This part carries the lift gear motor of a pallet shuttle cart and slides on a 10 mm steel wall to tension the lift chain. Positions are y, z from the gear motor's axis, with y toward the driven shaft.

The reducer seats on the wall-side face with a 60 mm boss and four M10 threads on a 100 mm circle, at 45 degrees. The wall's opening for it reaches 65 mm from the axis. Four M10 screws come through slots in the wall at (-82, -22), (-82, -52), (82, 8) and (82, 40). An M8 jack screw pushes on the edge at (94, 0).

The part moves 2 mm toward the driven shaft and 6 mm away. A fixed-place 35 mm shaft crosses at (-92, 18.5), and the floor lies 73 mm below the axis. The chain pulls up to 9 kN, 38 mm from the seating face, in dry, dusty air. We build 300 a year.

A flat plate can both seat the reducer and slide on the wall, so this is 10 mm S235, laser-cut and then tapped. Zinc keeps its sliding face thin-coated and free of rust.

The reducer is centred by a 60.4 mm bore and held through four 11 mm holes. The wall screws thread into the plate itself, so nobody has to hold nuts on the chain side. At 50 N m each M10 clamps with about 25 kN. Four at a friction of 0.15 hold 15 kN, against the chain's 9 kN.

The outline spreads just far enough to reach the screws, with 12 mm from their centres to the side edges. Its upper left corner is cut away to y = -58 and z = -10. With the plate slid 6 mm back, that still leaves about 10 mm to the crossing shaft. The lower edge, at -64, stays 9 mm off the floor. The edge at y = 94 is straight and upright where the jack screw pushes.

The model, in CadQuery:

```python
"""Lift motor plate."""

import math
import cadquery as cq

WALL_T = 10
LIFT_PLATE = [(-94, -64), (40, -64), (94, -10), (94, 52), (-58, 52), (-58, -10), (-94, -10)]
LIFT_CLAMPS = [(-82, -22), (-82, -52), (82, 8), (82, 40)]
LIFT_REDUCER = (115, 135, 60, 100, 10, 32, 70)
CLEAR = {3: 3.4, 4: 4.5, 5: 5.5, 6: 6.6, 8: 9, 10: 11, 12: 12.5, 14: 15, 16: 17.5}
BOTH = (1, -1)


def sin(angle):
    return math.sin(math.radians(angle))


def bolt_circle(reducer):
    return [(u * reducer[3] / 2 * sin(45), v * reducer[3] / 2 * sin(45)) for u in BOTH for v in BOTH]


corners = LIFT_PLATE
reducer = LIFT_REDUCER
clamps = LIFT_CLAMPS

plate = (
    cq.Workplane("YZ")
    .polyline(corners)
    .close()
    .extrude(-WALL_T)
    .edges("|X")
    .fillet(5)
    .pushPoints([(0, 0)])
    .hole(reducer[2] + 0.4)
)
for d, places in ((CLEAR[reducer[4]], bolt_circle(reducer)), (10, clamps)):
    plate = plate.pushPoints(places).hole(d)

result = plate
```
